A gloved hand turns this part clockwise by 60° to switch a wall-mounted IP44 outlet on, normally with up to 2 N·m, but it must survive 4 N·m against a stop. From its axis and the cover's front face, it turns in an 18.2 mm bore inside a boss 23.8 mm across and 3.5 mm high, on a collar 53 mm across and 1.5 mm high; an O-ring of 18 mm bore and 2 mm cord sits in the boss in a 21.1 mm seat. Coloured OFF and ON discs lie on the collar at 17.3 mm radius, at 9 o'clock and 60° clockwise from it, and only the valid one may show, while index ticks begin at 28 mm radius and must stay visible. Behind the cover it drives and carries a crank whose front lies 2.7 mm back and whose hub is 8.6 mm thick and may be pierced; it is assembled by hand, 30,000 times a year.

A glove needs something large to hold, so a grip 46.5 mm long stands across a 52 mm ring and rises 12 mm above it. It is hollow from behind, which keeps most of its walls near 2 mm. Two webs about 5 mm thick cross the hollow over the hub's wall, to part the dry bore from the wet outside. There, and where the grip's ends merge with the ring at over 4 mm, sink marks must be expected. An 8 mm window shows one disc at a time.

The 18 mm hub runs in the cover and squeezes the O-ring to about 1.6 mm. In its seat, though, the ring's bore closes to 21.1 - 2 × 2 = 17.1 mm, and square edges nearly 18 mm across on the hub's end and the dogs behind it could cut the ring as they enter. So the dogs' ends, and the hub's end between them, narrow to 16.8 mm over their last 1.1 and 1.4 mm. The snap barbs, which pass first, have ramps of their own. The dogs root above the hub's lead-in, which therefore takes nothing from their section. Torque and holding are kept apart behind it. Two dogs, each 8 mm wide, turn the crank: at 4 N·m and a lever of 6.4 mm each takes 4,000 / (2 × 6.4) = 313 N, or about 15 MPa on its 21 mm² root. Two snap legs only keep the crank on. They are 1.5 mm thick and bend 0.6 mm over 8.8 mm, a strain of about 1.7%, which PC-ABS stands at assembly.

A small drain in the ring's floor is lowest at ON. The part is injection moulded, with two side cores to free the barbs.

The model, in build123d:

```python
"""Knob."""

from math import radians, tan
from build123d import *

DRAFT, FINE, WALL, PLAY = 1, 0.6, 2.5, 0.3
CUT = Mode.SUBTRACT
KNOB_D = 52
KNOB_RIM_Z = 15
GRIP_Z = 27
PLINTH_H = 1.5
KNOB_Z, KNOB_FLOOR = PLINTH_H + PLAY, 3.3
WINDOW_R = 17.3
WINDOW_D = 8
DRAIN_R = 21.2
DRAIN_ANGLE = -30
HUB_D = 18
HUB_END = -2.7
LEG_X, LEG_T, LEG_W, LEG_L, BARB, BARB_ROOM = 7, 1.5, 6, 8.6, 0.6, 0.2
CRANK_T = 4
DOG_W = 8
LEAD_D, LEAD_L = 16.8, 1.5  # the O-ring's bore closes to 17.1 in its seat


def level(z):
    return Plane.XY.offset(z)


def peg(d, start, end, draft=DRAFT, mode=Mode.ADD):
    """A round boss or hole along z at the current locations: d across at start, drafted toward end."""
    length = abs(end - start)
    root = Plane((0, 0, start), z_dir=(0, 0, end - start))
    tip = d / 2 - length * tan(radians(draft))
    add(Solid.make_cone(d / 2, tip, length, root) if draft else Solid.make_cylinder(d / 2, length, root), mode=mode)


def drafted(amount, draft=DRAFT, mode=Mode.ADD):
    """Extrudes the last sketch along z and drafts its sides."""
    pull = Axis((0, 0, 0), (0, 0, amount))
    solids = []
    for prism in extrude(amount=abs(amount), dir=pull.direction, mode=Mode.PRIVATE).solids():
        root, *sides, _ = prism.faces().sort_by(pull)
        solids.append(prism.draft(sides, Plane(root.center(), z_dir=pull.direction), draft))
    add(solids, mode=mode)


def edges_at(part, z):
    return [e for e in part.edges() if all(abs((e @ t).Z - z) < 0.001 for t in (0, 0.5, 1))]


def diamond(width, end, length):
    with BuildSketch() as grip:
        Polygon((width / 2, 0), (end / 2, length / 2), (-end / 2, length / 2),
                (-width / 2, 0), (-end / 2, -length / 2), (end / 2, -length / 2), align=None)
        fillet(grip.vertices().filter_by(lambda v: abs(v.Y) > 1), end * 0.4)
    return grip.sketch


def dogs(grow=0):
    """Two sectors of the knob's hub, which turn the crank"""
    with BuildSketch() as sectors:
        Circle(HUB_D / 2 - 0.1 + grow)
        Circle(LEG_X - LEG_T / 2 + 0.1 - grow, mode=CUT)
        Rectangle(DOG_W + 2 * grow, 2 * HUB_D, mode=Mode.INTERSECT)
    return sectors.sketch


def lead_in(end):
    """What is cut off the outer edge of the hub or the dogs, so that they slip into the O-ring"""
    with BuildPart() as waste:
        peg(HUB_D + 2, end, end + LEAD_L, 0)
        peg(LEAD_D, end, end + LEAD_L, -22, CUT)
    return waste.part


floor, boss, tip = KNOB_Z + KNOB_FLOOR, KNOB_Z + 5, HUB_END - LEG_L - BARB_ROOM
with BuildPart() as knob:
    peg(KNOB_D, KNOB_Z, KNOB_RIM_Z, 1.5)
    peg(KNOB_D - 6.4, KNOB_RIM_Z, floor, FINE, CUT)
    peg(26.5, floor, boss)
    fillet(edges_at(knob, KNOB_RIM_Z) + edges_at(knob, boss), 0.6)
    with BuildPart() as grip:
        with BuildSketch(level(floor)):
            add(diamond(13, 6.4, 46.5))
        drafted(GRIP_Z - floor)
        fillet(edges_at(grip, GRIP_Z), 1)
    peg(HUB_D + 6.4, KNOB_Z, KNOB_Z + 2, mode=CUT)
    peg(HUB_D, KNOB_Z + 2, HUB_END, FINE)  # hub
    add(lead_in(HUB_END), mode=CUT)
    peg(2 * LEG_X - LEG_T, HUB_END, boss - WALL, mode=CUT)
    with BuildSketch(level(KNOB_Z)):  # hollow grip
        add(diamond(8.6, 2.8, 43))
        with GridLocations(0, 14, 1, 2):
            Rectangle(10, 4.6, mode=CUT)
    drafted(GRIP_Z - WALL - KNOB_Z, FINE, CUT)
    with BuildSketch(level(HUB_END + LEAD_L)):  # the dogs root above the hub's lead-in
        add(dogs())
    drafted(PLAY - CRANK_T - LEAD_L, FINE)
    add(lead_in(HUB_END + PLAY - CRANK_T), mode=CUT)
    with BuildSketch(level(HUB_END)), GridLocations(2 * LEG_X, 0, 2, 1):  # snap legs that hold the crank
        Rectangle(LEG_T, LEG_W)
    drafted(tip - HUB_END - 2.5, FINE)
    with BuildSketch(Plane.XZ):
        heel = LEG_X + LEG_T / 2 + BARB
        Polygon((LEG_X, tip), (LEG_X, tip - 2.5), (heel - 0.8, tip - 2.5), (heel, tip - 0.6), (heel, tip), align=None)
        mirror(about=Plane.YZ)
    extrude(amount=LEG_W / 2 - 0.3, both=True)
    with Locations((-WINDOW_R, 0)):
        peg(WINDOW_D, floor, KNOB_Z, mode=CUT)
    with Locations(Rot(0, 0, DRAIN_ANGLE) * Pos(DRAIN_R, 0, floor)):  # framed drain
        Box(4.4, 5.6, 2)
        Box(2.2, 3.4, 8, mode=CUT)

result = knob.part
```
